- Carries the flux of a door magnet, 40,000 a year. It holds a soft-iron armature, 180 x 38 x 11 mm, against 2,750 N, and must keep under 30 N once the current stops.
- Datum, in mm: x from its middle, y from the centreline, z from the lock body's back.
- Body: a channel 35.3 wide, floor at z 4, walls up to z 25. The armature must land on this part, 1 to 3 above the walls.
- M4 screws enter from both sides at x -49 and 51, z 13, and reach 4.5 into it.
- A DC coil of 138 ampere-turns surrounds its middle. The coil needs 6 of width on either side and 14.3 of height, with 2.5 of resin above, and overhangs each end by 6.1.
- Core and coil together: 170 long at most.
- A field sensor, 3 x 4 x 1.5, sits at each end of the return path on the +y side, at z 20.

Pole area comes first. An E section 35 mm wide with two 6 mm slots leaves legs of 5.5, 12 and 5.5 mm. Over 153 mm that is 3,519 mm², which holds 2,750 N at a mean of 1.40 T. The middle leg carries the whole flux and each outer leg half; the yoke is 5.5 mm thick to match the outer legs.

Direct current needs no laminations, so the core is one solid piece and its three poles are ground in one plane. That matters, because hundredths of a millimetre of gap cost force. The poles end at z 26.5, 1.5 mm above the walls.

The material is pure iron DT4E (entered in the program as DC01, the nearest grade), sawn from flat, slotted and tapped. It is annealed afterwards, to hold hard and to keep little field once off, then ground and zinc plated. Force and release remain to be tested.

The M4 threads pass right through the outer legs, so the screws get their 4.5 mm. Slits 2 mm high and 6 mm deep in the +y leg take the sensors.

The part in CadQuery (millimetres):

```python
"""Core."""

import cadquery as cq

HEIGHT = 25
CORE_L, CORE_W, MID_LEG, SLOT_W, POLE_Z = 153, 35, 12, 6, 26.5
OUTER_LEG = (CORE_W - MID_LEG) / 2 - SLOT_W
YOKE_Z, SLIT_L, SLIT_W = 9.5, 6, 2
FLOOR = 4
MAGNET_SCREW_X, MAGNET_SCREW_Z = (100, 200), 13
MAGNET_X = 149
LEAD_Z = 20
UPRIGHT = (True, False)


def both(xs, zs):
    """Places on either side of the middle, from left to right."""
    return [(x, z) for x in sorted(side * x for side in (-1, 1) for x in xs) for z in zs]


CORE_HOLES = [(x - MAGNET_X, MAGNET_SCREW_Z) for x in MAGNET_SCREW_X]

# One solid E, as direct current allows, so that the three poles are ground in one plane
core = (
    cq.Workplane("YZ")
    .center(0, FLOOR)
    .rect(CORE_W, POLE_Z - FLOOR, centered=UPRIGHT)
    .extrude(CORE_L / 2, both=True)
)
slots = (
    cq.Workplane("YZ")
    .pushPoints(both([(MID_LEG + SLOT_W) / 2], [YOKE_Z]))
    .rect(SLOT_W, HEIGHT, centered=UPRIGHT)
    .extrude(CORE_L / 2, both=True)
)
core = core.cut(slots)

for side in (-1, 1):
    holes = (
        cq.Workplane("XZ")
        .workplane(offset=side * CORE_W / 2)
        .pushPoints(CORE_HOLES)
        .circle(4 / 2)  # M4
        .extrude(-side * (OUTER_LEG + SLOT_W / 2))
    )
    core = core.cut(holes)

slits = (
    cq.Workplane("XZ")
    .workplane(offset=-CORE_W / 2)
    .pushPoints(both([CORE_L / 2], [LEAD_Z]))  # for the Hall switches
    .slot2D(2 * SLIT_L, SLIT_W)
    .extrude(OUTER_LEG)
)
core = core.cut(slits)

result = core
```
